We need the base of a bench-top control box: it stands on the feet and carries everything else.

Datum: x from the middle, y back from the front face, z from mid-height. The underside is at z -85 and the back at y 200.

- Flat front panel, its back at y 1.5: M5 screws at x ±133.5, z -72.5. A screen case comes through it, 189.6 x 135.6, centred on x 25.5, z 0. Plugs under the case hang down to z -81; the panel goes in with them fitted, lifted 10 mm, and is then lowered.
- Cover (roof and sides): inner faces at x ±142.5 and z 83.5. M4 screws in each side at y/z 35/-74, 165/-74 and 189/65.
- Feet: M4 screws at x ±118, y 26 and 184.
- Equipment plate: M4 screws at x ±118, y 68 and 156, its underside at z -75.
- Rear: M16 gland at x -66, z -48; M16 socket with flats 15 apart at x 72, z -48.
- Mains earth: M4 weld stud on the rear wall's inner face at x -106, z -48.

No nut can be reached once the cover is on. The hall is damp, with acid mist. Weight is welcome here, because a 20 N pull on the front switch tries to tip the box. 1,000 a year.

Floor and rear wall are one piece of 1.5 mm DC01 steel, laser cut, bent and powder coated. It weighs about 1.4 kg, most of it low or at the back, where it resists tipping.

The cover needs something to screw to, so 18 mm laps run along the sides and round the rear wall. Their outer faces are 284.2 mm apart, which leaves 0.4 mm on each side for two coats and the scatter of the bends. A 20 mm front lip takes the panel. The screen case reaches down to z -67.8, below the lip's top edge at -65, so the lip has a notch 197 mm wide. The plugs make it deeper: on the lifted panel they pass at z -71, over the 7.5 mm of lip that is left there, which ends at z -77.5.

Screws must hold without loose nuts, so the holes suit self-clinching parts: 5.4 mm for M4 nuts, 6.4 mm for M5, and 7.14 mm for the plate's standoffs. The lap holes lie 11 mm from the outside corner, clear of the bend. Reliefs end the bends, and a 0.5 mm mitre parts the laps at the lower rear corners. The socket's hole has two flats, 15.4 mm apart, so that it can't turn. The earth stud needs no hole: it is welded on before coating, with its thread and flange masked.

CAD program (FreeCAD, mm):

```python
"""Tray. Floor and rear wall, with laps for the hood and a front lip that carries the panel."""

import math

import FreeCAD as App
import Part
from FreeCAD import Vector

WIDTH = 288
HEIGHT = 170
SHEET = 1.5
DEPTH = 200
LIP = 20
LAP = 18
LAP_HOLE = 11
LIP_NOTCH, NOTCHED = 197, 7.5  # it clears the screen's case, and leaves so much of the lip
RELIEF, RELIEF_W, SEAM, LAP_PLAY = 3 * SHEET, 1.5, 0.5, 0.4  # bend reliefs, the gap between laps, and room in the hood for two coats and the bends' scatter
TRAY_SIDE = WIDTH / 2 - SHEET - LAP_PLAY
PANEL_SCREWS = [(x, z) for z in (72.5, -72.5) for x in (-133.5, 133.5)]
HOOD_SCREWS = [(35, LAP_HOLE - HEIGHT / 2), (DEPTH - 35, LAP_HOLE - HEIGHT / 2), (DEPTH - LAP_HOLE, 65)]  # y and z in each side
CLINCH_HOLE = {4: 5.4, 5: 6.4}
STANDOFF_HOLE = 7.14
STANDOFF_L = 10
FOOT_INSET = 26
REAR_INSET = 16
FEET = [(side * (WIDTH / 2 - FOOT_INSET), y) for y in (FOOT_INSET, DEPTH - REAR_INSET) for side in (-1, 1)]
SCREEN_X = 25.5
PLATE_Y = 112
PLATE_Z = STANDOFF_L + SHEET - HEIGHT / 2
PLATE_SCREWS = [(x, y) for x in (-118, 118) for y in (-44, 44)]
RAIL_H = 7.5
ENTRY = 18
ROW_Z = PLATE_Z + RAIL_H
GLAND_X = -66
SOCKET_X = 72
REAR_Z = ROW_Z + ENTRY
ENTRY_HOLE, SOCKET_FLATS = 16.4, 15  # M16 entries; two flats keep the socket from turning
X, Y, Z = Vector(1, 0, 0), Vector(0, 1, 0), Vector(0, 0, 1)


def fold(corner, u, leg_u, v, leg_v, length, t):
    """Two legs of sheet along u and v from an outside corner, with a bend of inside radius t, centred on the corner."""
    normal = u.cross(v)
    start = Vector(*corner) - normal * (length / 2)

    def at(a, b):
        return start + u * a + v * b

    inside = (2 - math.sqrt(0.5)) * t
    outside = (2 - math.sqrt(2)) * t
    wire = Part.Wire([
        Part.makePolygon([at(2 * t, 0), at(leg_u, 0), at(leg_u, t), at(2 * t, t)]),
        Part.Arc(at(2 * t, t), at(inside, inside), at(t, 2 * t)).toShape(),
        Part.makePolygon([at(t, 2 * t), at(t, leg_v), at(0, leg_v), at(0, 2 * t)]),
        Part.Arc(at(0, 2 * t), at(outside, outside), at(2 * t, 0)).toShape(),
    ])
    return Part.Face(wire).extrude(normal * length)


floor, top, wide = -HEIGHT / 2, HEIGHT / 2 - SHEET, 2 * (TRAY_SIDE - RELIEF)
long, high = DEPTH - RELIEF - SHEET - LAP, top - floor - 2 * RELIEF

# laps of one side
mitre = Part.makeBox(  # mitre between the laps
    SHEET, 4 * LAP, SEAM, Vector(TRAY_SIDE - SHEET, DEPTH - 2 * LAP, floor - SEAM / 2)
).rotated(Vector(TRAY_SIDE, DEPTH, floor), X, -45)
hood_holes = [
    Part.makeCylinder(CLINCH_HOLE[4] / 2, SHEET, Vector(TRAY_SIDE - SHEET, y, z), X)
    for y, z in HOOD_SCREWS
]
laps = (
    fold((TRAY_SIDE, DEPTH - RELIEF - long / 2, floor), X * -1, LAP, Z, LAP, long, SHEET)
    .fuse(fold((TRAY_SIDE, DEPTH, (top + floor) / 2), X * -1, LAP, Y * -1, LAP, high, SHEET))
    .cut(mitre)
    .cut(hood_holes)
)

p = fold((0, SHEET, floor), Y, LAP, Z, LIP, 2 * TRAY_SIDE, SHEET)
p = p.fuse(fold((0, DEPTH, floor), Y * -1, long + RELIEF, Z, high + RELIEF, wide, SHEET))
p = p.fuse(fold((0, DEPTH, top), Y * -1, LAP, Z * -1, LAP, wide, SHEET))
p = p.fuse(laps)
p = p.fuse(laps.mirror(Vector(0, 0, 0), X))
p = p.removeSplitter()

# front lip
notch = Part.makeBox(
    LIP_NOTCH, 2 * SHEET, 2 * (LIP - NOTCHED), Vector(SCREEN_X - LIP_NOTCH / 2, 0, floor + NOTCHED)
)
notch = notch.makeFillet(2, [e for e in notch.Edges if e.BoundBox.YLength > SHEET])
p = p.cut(notch)
p = p.cut([Part.makeCylinder(CLINCH_HOLE[5] / 2, 2 * SHEET, Vector(x, 0, z), Y) for x, z in PANEL_SCREWS[2:]])

# floor
for side in (-1, 1):
    inner = side * (TRAY_SIDE - RELIEF + RELIEF_W / 2)
    outer = side * (TRAY_SIDE + RELIEF)
    front, back = SHEET + LAP - RELIEF_W, SHEET + LAP
    slot = Part.Wire([
        Part.makePolygon([
            Vector(inner, front, floor),
            Vector(outer, front, floor),
            Vector(outer, back, floor),
            Vector(inner, back, floor),
        ]),
        Part.Arc(
            Vector(inner, back, floor),
            Vector(inner - side * RELIEF_W / 2, (front + back) / 2, floor),
            Vector(inner, front, floor),
        ).toShape(),
    ])
    p = p.cut(Part.Face(slot).extrude(Z * SHEET))
p = p.cut([Part.makeCylinder(CLINCH_HOLE[4] / 2, SHEET, Vector(x, y, floor)) for x, y in FEET])
p = p.cut([Part.makeCylinder(STANDOFF_HOLE / 2, SHEET, Vector(x, PLATE_Y + y, floor)) for x, y in PLATE_SCREWS])

# rear wall
socket = Part.makeCylinder(ENTRY_HOLE / 2, SHEET, Vector(SOCKET_X, DEPTH - SHEET, REAR_Z), Y).common(
    Part.makeBox(
        SOCKET_FLATS + 0.4,
        SHEET,
        2 * ENTRY_HOLE,
        Vector(SOCKET_X - (SOCKET_FLATS + 0.4) / 2, DEPTH - SHEET, REAR_Z - ENTRY_HOLE),
    )
)
gland = Part.makeCylinder(ENTRY_HOLE / 2, SHEET, Vector(GLAND_X, DEPTH - SHEET, REAR_Z), Y)
p = p.cut(socket).cut(gland)

result = p.removeSplitter()
Part.show(result)
```
